Holds one small glass plate in a laser head's beam and closes the bore through which it went in. Depths are from the seating face, along the bore's axis; z runs into the bore, and x and y lie in the seating face.

- Bore: 32 mm wide, 50 mm deep. Around it, M3 threads at ±17 mm both ways, and 3 mm dowels at (-19, -8) and (19, 8), 5 mm proud.
- Glass: 30 x 26 x 3 mm, its 26 mm side along the bore. The coated face lies on the bore's axis, turned 45° about it to look toward -x and +y, with its middle 28 to 30 mm deep.
- Two spring clips hold the glass, each by an M3 screw 16.5 mm from the glass's middle.
- In one of three positions a 20 mm beam also passes through the glass, square to the bore, 28 mm deep; it runs along y and comes from -y, behind the glass.

- 600 a year, all alike.

What matters is the angle between the glass and the seating face, so both must come from the same clamping. I mill the cap from 6061: a plate of 44 x 44 x 8 mm with a spigot 49 mm long, whose mirror seat is cut in the same set-up as the spigot.

The spigot is round for its first 6 mm and then a half round. Its flat lies 3 mm off the axis, the glass's thickness, so the coated face lands on the axis. At that depth the flat is 31 mm wide, enough for the 30 mm glass. The glass's middle is at 29 mm, which suits all positions.

At 31.8 mm the spigot is loose in its bore. The two dowels do the locating, in a reamed hole at (-19, -8) and a slot at (19, -8), 38 mm apart and held to 0.015 mm. With dowels at (-19, -8) and (19, 8) the cap would also go on turned half round, since dowels and screws would lie alike about the axis, and the laser could then strike its black back. So I ask the designer of the three seats to move the dowel at (19, 8) to (19, -8) in each; the cap is drawn for that, and doesn't go on a seat with the dowel in its old place. Nor would two round holes be sure to go on: the spacings of holes and dowels may differ by 0.015 + 0.02 = 0.035 mm, and an H7 hole gives an m6 dowel 0.008 mm at most. The slot is 3 mm wide and 3.4 mm long and points at the round hole, so its dowel has 0.2 mm to each end. A 20 mm cross hole lets the beam through behind the glass; all caps have it, so there is one part to stock. The glass does not take all of a 20 mm beam, though: its back edge lies only (15 - 3) x cos 45° = 8.5 mm from the beam's axis, so 1.5 mm of the beam meets that edge. No cap can mend that: a 20 mm beam needs a glass 2 x (10 / cos 45° + 3) = 34.3 mm wide, and the bore has only 32 mm. So the lead engineer must choose before the cap is made: a wider glass and bore, with cap and dowels drawn anew to suit, or a beam of 16 mm. The cap is anodised black, with dowel hole and slot plugged: a layer of 0.01 mm can narrow them by as much, and the fit has less to give. The model below is drawn for the 32 mm bore.

The part in CadQuery (millimetres):

```python
"""Mirror cap."""

import math
import cadquery as cq

PITCH = {3: 0.5, 4: 0.7, 5: 0.8, 6: 1, 8: 1.25, 16: 2}
CLEARANCE = {3: 3.4, 4: 4.5, 5: 5.5, 6: 6.6, 8: 9}
LEAD_IN = 0.5
HEAD_D = 56
BEAM_D = 22
MIRROR_CAP, MIRROR_CAP_T, MIRROR_SCREW, MIRROR_BORE, MIRROR_DEPTH, MIRROR_PINS = 44, 8, 17, 32, 50, ((-19, -8), (19, -8))  # not alike after a half turn, so the cap goes on one way only
MIRROR_SPIGOT, SPIGOT_L, SEAT_L = MIRROR_BORE - 0.2, 6, MIRROR_DEPTH - 1  # the spigot runs on as a half round, whose flat is the mirror's seat
MIRROR_L = 26
MIRROR_T = 3
MIRROR_Z = 29
MIRROR_CLIP = 3.5
DOWEL_FLOAT = 0.2  # the second dowel stands in a slot with this room to each end

# z leaves the seat; the glass's coated face lies on the bore's axis
MIRROR_SEAT = cq.Plane(
    origin=(MIRROR_T * math.sqrt(0.5), -MIRROR_T * math.sqrt(0.5), MIRROR_Z),
    xDir=(1, 1, 0),
    normal=(-1, 1, 0),
)
MIRROR_CLIPS = [(0, side * (MIRROR_L / 2 + MIRROR_CLIP)) for side in (-1, 1)]

cap = (
    cq.Workplane("XY")
    .rect(MIRROR_CAP, MIRROR_CAP)
    .extrude(-MIRROR_CAP_T)
    .moveTo(0, 0)
    .circle(MIRROR_SPIGOT / 2)
    .extrude(SEAT_L)
    .faces(">Z")
    .edges()
    .chamfer(LEAD_IN)
)

# the half round
cap = cap.cut(
    cq.Workplane(MIRROR_SEAT)
    .moveTo(0, MIRROR_Z - SPIGOT_L - SEAT_L)
    .box(MIRROR_CAP, SEAT_L, MIRROR_BORE, centered=(True, False, False))
)

# screws, and the slot for the second dowel
cap = (
    cap.copyWorkplane(cq.Workplane("XY"))
    .rarray(2 * MIRROR_SCREW, 2 * MIRROR_SCREW, 2, 2)
    .hole(CLEARANCE[3], MIRROR_CAP_T)
    .pushPoints([MIRROR_PINS[1]])
    .slot2D(3 + 2 * DOWEL_FLOAT, 3)  # H7 across; it points at the round dowel hole
    .cutBlind(-MIRROR_CAP_T)
)

# the round dowel hole: H7, with a lead-in
cap = (
    cap.copyWorkplane(cq.Workplane("YX", origin=(*MIRROR_PINS[0], -MIRROR_CAP_T)))
    .pushPoints([(0, 0)])
    .cskHole(3, 3 + 2 * LEAD_IN, 90, MIRROR_CAP_T)
)

# the beam's way behind the glass
cap = (
    cap.copyWorkplane(cq.Workplane("XZ", origin=(0, -MIRROR_CAP / 2, HEAD_D / 2)))
    .pushPoints([(0, 0)])
    .hole(BEAM_D - 2, 30)
)

# tapped holes for the clips
cap = (
    cap.copyWorkplane(cq.Workplane(MIRROR_SEAT))
    .pushPoints(MIRROR_CLIPS)
    .hole(3, 7)
    .pushPoints(MIRROR_CLIPS)
    .hole(3 - PITCH[3], 7 + 3 * PITCH[3])  # the core hole runs three pitches deeper
)

result = cap
```
